The block takes all the thrust of a ball screw and stands on an aluminium bed between the carriage and the motor.

Datum: bed top z = 0, centreline y = 0, carriage-side face x = 0.
- Screw axis at z = 20. Two angular-contact bearings, 10 x 22 x 6, back to back; rings and spacer fill 16 mm of journal from x = 0. The outer rings' backs are open to 18.2 mm, their edges broken 0.3.
- Two 12 h6 guide shafts pass through at z = 20, y = ±28.5. They must be locked here, to hold 3 kN together.
- The bed offers M5 nuts at y = ±30, threaded from 0.4 to 5.4 mm below its top, and 4 mm dowels at y = ±20, 7.8 mm proud, all at x = 8.
- Loads pass overhead at z = 36.

The carriage may run onto the block. Worst thrust is 2,150 N either way along the screw. We build 1,200 a year, for dry indoor machines.

Sixteen millimetres of rings and spacer set the thickness: two 6 mm seats with a 4 mm shoulder between them. The shoulder's bore is 19 mm, so each ring bears from 19 to 21.4 mm, or 76 mm², and the stall gives 28 MPa. Milled 6061-T6 carries that easily. Bearing seats and shaft holes are bored in one set-up.

Holding down and locking share one well on each side, at y = ±30. An M5 screw drops through the 9 mm core and clamps 6.6 mm of foot. Then the shaft goes in above it, and an M10 x 1 set screw in the same well locks the shaft. At 10 N m each presses with 5 kN; two screws, two faces each, at 0.15 friction hold 3 kN. The cost is that the shafts must come out before the block does.

Dowel holes are 9 mm deep for pins 7.8 proud. The block is 35 mm high, 1 mm under passing loads.

The model, in CadQuery:

```python
"""Bearing block. It stands on z = 0, with its carriage side at x = 0."""

import math
import cadquery as cq

WIDTH = 80
BASE_H = 20
AXIS_Z = 40  # screw and shafts lie in one plane
TOP_Z = 56
TABLE_PROUD = 1  # a load that overhangs the carriage passes over the block
FRAME_TOP_Z = TOP_Z - TABLE_PROUD
BLOCK_T = 16
SHAFT_Y = 28.5  # 29 would leave the carriage only 0.5 of wall beside its ball bushes
CORNER_R = 0.8  # outline corners of the milled pieces
EDGE = 0.4  # broken edges
LEAD_IN = 0.4  # mouths of seats and threads
M3, M4, M5, M6, M10 = 3, 4, 5, 6, 10
PITCH = {M3: 0.5, M4: 0.7, M5: 0.8, M6: 1, M10: 1}
CLEAR = {M3: 3.4, M4: 4.5, M5: 5.5, M6: 6.6}
DRILL_ANGLE = 140
CELL = 20
CELL_YS = [(k - 1.5) * CELL for k in range(4)]
DOWEL_D = 4
DOWEL_Y = CELL
DOWEL_HOLE_D = DOWEL_D + 0.02  # F7, since the dowels are used as sold
DOWEL_CORE_D = 3.8
DOWEL_SEAT = 9  # in the block
DOWEL_DRILL_L = 10
BEARING_D = 22
BEARING_B = 6
BEARING_SEAT_D = BEARING_D + 0.01  # H7: the outer rings stand still, and go in by hand
SHAFT_D = 12
SHAFT_PLAY = 0.02
SHAFT_SEAT_D = SHAFT_D + SHAFT_PLAY  # F7, since the shafting is used as sold
BLOCK_H = FRAME_TOP_Z - BASE_H
BLOCK_SHOULDER_D = 19
BLOCK_SCREW_Y = CELL_YS[-1]
BLOCK_FOOT = 6.6  # metal under the screw heads
WELL_D = M10 - PITCH[M10]  # the core of the shaft screw's thread, which passes an M5 head
WELL_THREAD_L = 12
WELL_LEAD_IN = 0.2


def blind_hole(d, core, depth, drill_l, lead_in=LEAD_IN):
    """A tapped or reamed hole, up from z = 0, with the rest of its core hole and the drill's point above it."""
    point = core / 2 / math.tan(math.radians(DRILL_ANGLE / 2))
    return (
        cq.Workplane("XZ")
        .polyline([(0, 0), (d / 2 + lead_in, 0), (d / 2, lead_in), (d / 2, depth), (core / 2, depth), (core / 2, drill_l), (0, drill_l + point)])
        .close()
        .revolve(360, (0, 0), (0, 1))
    )


axis = AXIS_Z - BASE_H
near = cq.Workplane("YZ", origin=(0, 0, axis))
far = cq.Workplane("YZ", origin=(BLOCK_T, 0, axis))
top = cq.Workplane("XY", origin=(BLOCK_T / 2, 0, BLOCK_H))
wells = [(0, -BLOCK_SCREW_Y), (0, BLOCK_SCREW_Y)]

# a plate across the axis, with its edges broken
block = (
    cq.Workplane("XY")
    .box(BLOCK_T, WIDTH, BLOCK_H, centered=(False, True, False))
    .edges("|X")
    .fillet(CORNER_R)
    .faces("<X or >X")
    .edges()
    .chamfer(EDGE)
)

# seats of bearings 7900, the shoulder between them, and the shaft seats
block = (
    block.copyWorkplane(near)
    .circle(BLOCK_SHOULDER_D / 2)
    .cutBlind(BLOCK_T)
    .copyWorkplane(near)
    .circle(BEARING_SEAT_D / 2)
    .cutBlind(BEARING_B)
    .copyWorkplane(far)
    .circle(BEARING_SEAT_D / 2)
    .cutBlind(-BEARING_B)
    .copyWorkplane(near)
    .pushPoints([(-SHAFT_Y, 0), (SHAFT_Y, 0)])
    .circle(SHAFT_SEAT_D / 2)
    .cutBlind(BLOCK_T)
)
block = (
    block.faces("<X or >X")
    .edges("%CIRCLE")
    .filter(lambda e: e.radius() > CORNER_R)  # the bores, not the outline corners
    .chamfer(LEAD_IN)
)

# wells: a block screw under each shaft, a set screw above it
block = (
    block.copyWorkplane(top)
    .pushPoints(wells)
    .cboreHole(CLEAR[M5], WELL_D, BLOCK_H - BLOCK_FOOT)
    .copyWorkplane(top)
    .pushPoints(wells)
    .hole(M10, WELL_THREAD_L)
    .faces(">Z")
    .edges("%CIRCLE")
    .chamfer(WELL_LEAD_IN)
)

dowel_hole = blind_hole(DOWEL_HOLE_D, DOWEL_CORE_D, DOWEL_SEAT, DOWEL_DRILL_L)
for y in (-DOWEL_Y, DOWEL_Y):
    block = block.cut(dowel_hole.translate((BLOCK_T / 2, y, 0)))

result = block
```
